- Job: the hand lever of an instrument's lid. It lies flush in the case's top and swings up 53°.
- Datum: its pivot axis, at mid-width.
- Case: top 34 mm above the axis, rounded into the sides with radius 33. The opening reaches 105.5 mm each side and 119 mm forward; at the front corners the joint cuts through the rounding at 56°. The top ends 115 mm forward at a front that slopes down at 35°, the edge bevelled 6 mm along the slope and 4 mm along the top.
- Lid between the arms: 174 mm wide, front edge 60 mm forward, corner radius 16. It widens 37 mm behind the axis.
- Each side: a latch cheek keyed to the shaft, outer face 100 mm out, top edge 27 to 29 mm up from 91 mm forward to 34 mm behind, narrowing to 43 mm below. Shaft ends behind it: M3 threads.
- Fingers reach under the front over a ledge 15.5 mm above the axis.
- Hand load: 40 N, up or down.
- Wiped with alcohol. 4,000 a year.

The lever has to continue the case's form, so it is a moulded shell that follows the same surface, 0.5 mm clear of the opening's sides. PC-ABS is tough enough for it.

The shell is 4 mm thick. Pushed down, the arms bear on the cheeks' top edges in front of the pivot. Lifted, they bear behind it, and a hand 113 mm forward loads the two countersunk M3 screws with 40 x 147 / 34 = 173 N.

The grip is a flat beam about 50 mm deep and 200 mm long. With 40 N in the middle the moment is 2,000 N mm. In the plastic alone, taken as 2.8 mm thick throughout, its thinnest place, that is about 30 MPa.

The plastic alone would be too limber, though. Even at 4 mm throughout, with ends free to turn, 40 N bends it by 40 x 200³ / (48 x 2,300 x 267) = 11 mm. A rib would have to stand behind the fingers, where it can't keep the front edge from twisting. So a stainless steel strip is glued below, 20 mm wide, 2.5 mm thick and 170 mm long, 89 to 109 mm forward of the axis. Even alone this bends by only 40 x 200³ / (48 x 200,000 x 26) = 1.3 mm, and it hangs no lower than the grip's front edge, so the fingers keep their room. It weighs 67 g. A moulded rim, 1.5 mm thick and as deep as strip and glue, places it and covers its edges. The glue is elastic and free of solvent, 0.2 mm thick: over 40 °C the plastic grows or shrinks 0.4 mm more than the steel, for which the rim leaves 0.3 mm at each end.

A thumb rest 0.8 mm deep on top and a finger recess 1.2 mm deep below show where to hold it. Side skins cover the cheeks and thin from 3.2 mm to 1.7 mm downward, which gives the mould its draft.

CAD program (FreeCAD, mm):

```python
"""Handle, drawn flush in the case: x runs across from mid-width, y to the rear and z up, with the pivot axis at y = 63, z = 176."""

import FreeCAD as App
import Part
from FreeCAD import Vector
from math import cos, radians, sin, tan

HALF_WIDTH, TOP, BOTTOM, REAR, SEAM = 120, 210, 8, 227, 163.5
DRAFT = 0.6
LEAN = 0.7
SHOULDER_R = 33
SLOPE_ANGLE = 35
SLOPE = Vector(0, -155, 138)  # a point on the case's sloping front
SLOPE_NORMAL = Vector(0, -sin(radians(SLOPE_ANGLE)), cos(radians(SLOPE_ANGLE)))
NOSE = -92.5
BEVEL = (6, 4)
ARCH_R, MITRE, GRIP_FRONT = 25.5, 56, -55
OPENING_X, OPENING_FRONT, OPENING_REAR = 105.5, -56, 201.5
BLOCK_Y = 63
PIVOT = (BLOCK_Y, 176)
LID_X = 87
LID_FRONT = 3
LID_R = 16
ARM_END, ARM_WALL, CHEEK_X = 97, 4, 103
STRIP, STRIP_Y, GLUE = (170, 20, 2.5), -36, 0.2  # stainless steel, a separate piece glued under the grip


def polar(r, angle, about=(0, 0)):
    return about[0] + r * cos(radians(angle)), about[1] + r * sin(radians(angle))


def outline(points, rounds=None):
    """A closed wire through the points; rounds gives the radius at corners by their number."""
    corners = []
    for k, p in enumerate(points):
        r = (rounds or {}).get(k, 0)
        if not r:
            corners.append((p, p, None))
            continue
        u = (points[k - 1] - p).normalize()
        v = (points[(k + 1) % len(points)] - p).normalize()
        half = u.getAngle(v) / 2
        start, end = p + u * (r / tan(half)), p + v * (r / tan(half))
        middle = p + (u + v).normalize() * (r / sin(half) - r)
        corners.append((start, end, Part.Arc(start, middle, end).toShape()))
    edges = []
    for k, (start, end, arc) in enumerate(corners):
        if arc:
            edges.append(arc)
        edges.append(Part.LineSegment(end, corners[(k + 1) % len(corners)][0]).toShape())
    return Part.Wire(edges)


def pad(size, start, end, at=(0, 0), r=0, draft=DRAFT):
    """A block (width, length) that has its size at height start and narrows toward end."""
    sections = []
    for z, inset in ((start, 0), (end, abs(end - start) * tan(radians(draft)))):
        x, y = size[0] / 2 - inset, size[1] / 2 - inset
        points = [Vector(at[0] + i * x, at[1] + j * y, z) for i, j in ((-1, -1), (1, -1), (1, 1), (-1, 1))]
        sections.append(outline(points, {k: r - inset for k in range(4)} if r else None))
    return Part.makeLoft(sections, True, True)


def prism(points, along, rounds=None):
    """An outline extruded by the vector along."""
    return Part.Face(outline(points, rounds)).extrude(along)


def behind(at):
    return -at[0], at[1]


def on_slope(s, n):
    a = radians(SLOPE_ANGLE)
    return SLOPE.y + s * cos(a) - n * sin(a), SLOPE.z + s * sin(a) + n * cos(a)


def slope_meets(n, z):
    """y, z where the plane n above the slope reaches height z."""
    y0, z0 = on_slope(0, n)
    return y0 + (z - z0) / tan(radians(SLOPE_ANGLE)), z


def hull(inset=0):
    """The outer form without its lower and rear rounds, smaller by inset all round. Its sides lean in toward the floor."""
    tip_y, tip_z = on_slope(NOSE + inset, -inset)
    chin = (tip_y + (tip_z - BOTTOM - inset) * tan(radians(SLOPE_ANGLE)), BOTTOM + inset)
    rear = [(REAR - inset, z) for z in (BOTTOM + inset, TOP + 10)]
    profile = [(tip_y, tip_z), chin, *rear, slope_meets(-inset, TOP + 10)]
    body = prism([Vector(-HALF_WIDTH - 10, y, z) for y, z in profile], Vector(2 * (HALF_WIDTH + 10), 0, 0))

    # front view, with the shoulders rounded
    low, high = [(HALF_WIDTH - inset + (z - SEAM) * tan(radians(LEAN)), z) for z in (0, TOP - inset)]
    section = [Vector(x, -250, z) for x, z in (behind(low), low, high, behind(high))]
    shoulder = SHOULDER_R - inset
    body = body.common(prism(section, Vector(0, 500, 0), {2: shoulder, 3: shoulder}))

    # makeChamfer measures its first distance on the first face, so the slope leads the shell
    face = max(body.Faces, key=lambda f: abs(f.normalAt(0, 0).dot(SLOPE_NORMAL)))
    body = Part.Solid(Part.Shell([face] + [f for f in body.Faces if not f.isSame(face)]))
    rim = [e for e in body.Faces[0].Edges if e.CenterOfMass.z > tip_z + 1]
    return body.makeChamfer(*(b * (1 - inset / 10) for b in BEVEL), rim)


def arch():
    """The passage under the handle's grip."""
    x, z = HALF_WIDTH - SHOULDER_R + ARCH_R, TOP - SHOULDER_R + ARCH_R
    points = [Vector(-x, -90, 150), Vector(x, -90, 150), Vector(x, -90, z), Vector(-x, -90, z)]
    return prism(points, Vector(0, 50, 0), {2: ARCH_R, 3: ARCH_R})


def handle_room(gap):
    """What the lid and handle take out of the top: a plain opening, mitred across the front rim."""
    inner, outer = (polar(r, MITRE, (HALF_WIDTH - SHOULDER_R - gap, TOP - SHOULDER_R)) for r in (ARCH_R - 4, SHOULDER_R + 9))
    points = [Vector(x, -90, z) for x, z in (inner, outer, behind(outer), behind(inner))]
    mitre = prism(points, Vector(0, OPENING_FRONT + 1 + 90, 0))
    opening = pad((2 * (OPENING_X - gap), OPENING_REAR - OPENING_FRONT - gap), TOP + 1, 195, (0, (OPENING_REAR + OPENING_FRONT + gap) / 2))
    return mitre.fuse(opening).removeSplitter()


def cheek_outline():
    y, z = PIVOT
    points = [(y - 94, z + 32), (y - 31, z - 43), (y + 33.2, z - 43), (ARM_END, z + 32)]
    return prism([Vector(0, *p) for p in points], Vector(HALF_WIDTH, 0, 0), {1: 42, 2: 36})


def cheek_wall():
    """The section of the handle's right outer wall, thinning downward."""
    x, taper = CHEEK_X, 75 * tan(radians(DRAFT))
    points = [(x - 3.2, 205), (x - 3.2 + taper, 130), (x - taper, 130), (x, 205)]
    return prism([Vector(px, -60, pz) for px, pz in points], Vector(0, 180, 0))


PIVOT_FACE = CHEEK_X - (205 - PIVOT[1]) * tan(radians(DRAFT))


def thumb_rest():
    return pad((96, 16), TOP, TOP - 0.8, (0, -32), 4, 60)


handle = hull().common(handle_room(0.5)).cut(hull(ARM_WALL))
handle = handle.cut(Part.makeBox(300, 200, 100, Vector(-150, ARM_END, 150)))
handle = handle.cut(arch())
handle = handle.cut(pad((2 * LID_X + 11, 150), TOP - 7, TOP, (0, LID_FRONT - 5.5 + 75), LID_R + 5.5, 35))
handle = handle.cut(pad((204, 40), TOP, 190, (0, GRIP_FRONT - 20), 16, -DRAFT))
handle = handle.cut(pad((240, 20), TOP, 190, (0, GRIP_FRONT - 19), draft=-DRAFT))

# finger grips
handle = handle.cut(thumb_rest())
handle = handle.cut(pad((98, 14), TOP - ARM_WALL, TOP - ARM_WALL + 1.2, (0, -17), 4, 55))

# rim round the steel strip, flush with its underside
under = TOP - ARM_WALL
rim = pad((STRIP[0] + 3.6, STRIP[1] + 3.6), under + 0.5, under - GLUE - STRIP[2], (0, STRIP_Y))
rim = rim.cut(pad((STRIP[0] + 0.6, STRIP[1] + 0.6), under + 1, under - 4, (0, STRIP_Y), draft=-DRAFT))
handle = handle.fuse(rim)

wall = cheek_wall().common(cheek_outline()).common(hull(1))
handle = handle.fuse([wall, wall.mirror(Vector(0, 0, 0), Vector(1, 0, 0))])

# countersunk pivot holes
for s in (-1, 1):
    at, inward = Vector(s * (PIVOT_FACE + 0.1), *PIVOT), Vector(-s, 0, 0)
    handle = handle.cut(Part.makeCylinder(1.7, 5, at, inward))
    handle = handle.cut(Part.makeCone(3.9, 0, 3.9, at, inward))

result = handle.removeSplitter()
Part.show(result)
```
